Turned by hand, this ring pulls a watertight plug into its socket until a face seal closes. All distances start at the rear face of the plug's flange.

- Flange: 90 mm across, 3.5 mm thick, pushed forward by the ring. It has two opposite gaps, 25.2 mm wide at radius 42.7 mm, through which the ring is fitted from behind.
- Hood: a collar 96.6 mm across starts 4 mm behind. Between flange and collar the hood reaches radius 40.8 mm.
- Socket ramps: they take two opposite lugs, 25 mm wide and 86 mm apart, in a 98 mm bore. They bear on the lugs' rear sides, between 22.5 and 24.7 mm ahead.
- Load: 275 N axially, shared by the lugs. It must not work loose.
- A soft grip will be moulded on; 130 mm is the limit over all.
- Outdoor use, 40,000 a year.

Sliding, knocks and wet weather suit unfilled PA6, moulded in one piece with lugs and shoulder.

The shoulder is 3.5 mm thick and fits between flange and collar with 0.5 mm of play in all. Its 82.6 mm bore clears the hood and leaves 3.7 mm of overlap on the flange. Six ribs centre the ring on the flange with 0.25 mm of clearance.

Each lug has a short lead-in, then a slope of 1 mm in 21.6 mm. At 2.7° friction holds it, so no catch is needed. There the lug is at least 3 mm thick: 138 N at its tip, 6 mm out, gives 22 MPa.

The rear of the lugs would be an undercut. Windows through the shoulder let the rear half of the mould reach them, so the tool needs no inner slides.

The wall thins from 5.5 mm at the front lip to 2.8 mm at the rear, which leaves a bed for the grip. Six outer ribs keep the grip from turning.

CAD program (FreeCAD, mm):

```python
"""Bayonet ring. z points toward the socket; z = 0 is the front rim beside the lugs, 25 mm ahead of the flange's rear face."""

import math

import FreeCAD as App
import Part
from FreeCAD import Vector

DRAFT = 0.6
FLANGE_R = 45
RING_L = 37
RING_BORE_R = 49
RING_LIP_R = 54.5
LUG_R, LUG_W, CROWN_H = 43, 25, 1.5
SHOULDER_R, SHOULDER_Z, SHOULDER_T = 41.3, -25.2, 3.5
RING_BOND = [(RING_LIP_R, 0), (RING_LIP_R, -2.5), (52.7, -2.5), (51.8, -RING_L)]
PADS = 6

ORIGIN = Vector(0, 0, 0)
AXIS = Vector(0, 0, 1)


def polygon_face(points):
    return Part.Face(Part.makePolygon(points + points[:1]))


def turned(*section):
    """A solid of revolution about z."""
    return polygon_face([Vector(r, 0, z) for r, z in section]).revolve(ORIGIN, AXIS, 360)


def web(width, *outline):
    """An (x, z) outline, extruded evenly to both sides."""
    return polygon_face([Vector(x, -width / 2, z) for x, z in outline]).extrude(Vector(0, width, 0))


def tube(r0, r1, z0, z1):
    return turned((r0, z0), (r1, z0), (r1, z1), (r0, z1))


def ribs(count, r0, r1, width, z, height):
    """Drafted radial ribs that stand on the level z."""
    def outline(inset, level):
        x0, x1, y = r0 + inset, r1 - inset, width / 2 - inset
        return Part.makePolygon([Vector(x0, -y, level), Vector(x1, -y, level), Vector(x1, y, level),
                                 Vector(x0, y, level), Vector(x0, -y, level)])

    inset = abs(height) * math.tan(math.radians(DRAFT))
    rib = Part.makeLoft([outline(0, z), outline(inset, z + height)], True, True)
    return [rib.rotated(ORIGIN, AXIS, i * 360 / count) for i in range(count)]


def crown():
    """The rise of the ring's rim at its two lugs."""
    half = LUG_W / 2
    return web(3 * RING_LIP_R, (-half - 4.5, 0), (half + 4.5, 0), (half + 0.5, CROWN_H), (-half - 0.5, CROWN_H))


def make_bayonet_ring():
    back = SHOULDER_Z - SHOULDER_T
    ring = turned((RING_BORE_R, CROWN_H), (RING_LIP_R, CROWN_H), *RING_BOND[1:], (RING_BORE_R, -RING_L),
                  (RING_BORE_R - 0.25, back), (SHOULDER_R, back), (SHOULDER_R, SHOULDER_Z),
                  (RING_BORE_R - 0.25, SHOULDER_Z), (RING_BORE_R, -2.8))
    # the seam lies at a lug, where the window opens the shoulder
    ring = ring.rotated(ORIGIN, AXIS, 90)
    corner = [e for e in ring.Edges
              if isinstance(e.Curve, Part.Circle)
              and abs(e.Curve.Radius - (RING_BORE_R - 0.25)) < 1e-4
              and abs(e.Curve.Center.z - SHOULDER_Z) < 1e-4]
    ring = ring.makeFillet(1, corner)
    # the rim is lower beside the crown
    ring = ring.cut(tube(RING_BORE_R - 1, RING_LIP_R + 1, 0, CROWN_H).cut(crown()))
    ring = ring.cut(lug_windows())

    # two lugs for the ramps of an IEC 60309-2 socket
    bar = Part.makeBox(LUG_W, 3 * RING_LIP_R, RING_L, Vector(-LUG_W / 2, -1.5 * RING_LIP_R, -RING_L / 2))
    lugs = bar.common(tube(LUG_R, RING_BORE_R + 1, -4, CROWN_H)).cut(lug_ramps())

    # ribs that centre it on the flange, and ribs that key the grip
    pads = ribs(PADS, FLANGE_R + 0.25, RING_BORE_R + 1, 2, SHOULDER_Z, 3.5)
    keys = ribs(PADS, RING_BORE_R + 1, 53.3, 2, RING_BOND[1][1], -30)
    return ring.multiFuse(lugs.Solids + pads + keys).removeSplitter()


def lug_ramps():
    """The space below each lug, with a lead-in and a self-locking slope"""
    half = LUG_W / 2 + 0.3
    ramp = web(30, (-half, -0.3), (4 - half, -1.5), (half, -2.5), (half + 0.5, -RING_L), (-half - 0.5, -RING_L))
    ramp = ramp.translated(Vector(0, LUG_R, 0))
    return [ramp, ramp.rotated(ORIGIN, AXIS, 180)]


def lug_windows():
    """The room behind each lug, open through the shoulder"""
    room = turned((LUG_R - 0.1, 0), (RING_BORE_R, -2.8), (RING_BORE_R + 0.4, -RING_L), (LUG_R - 0.3, -RING_L))
    return [ramp.common(room) for ramp in lug_ramps()]


result = make_bayonet_ring()
Part.show(result)
```
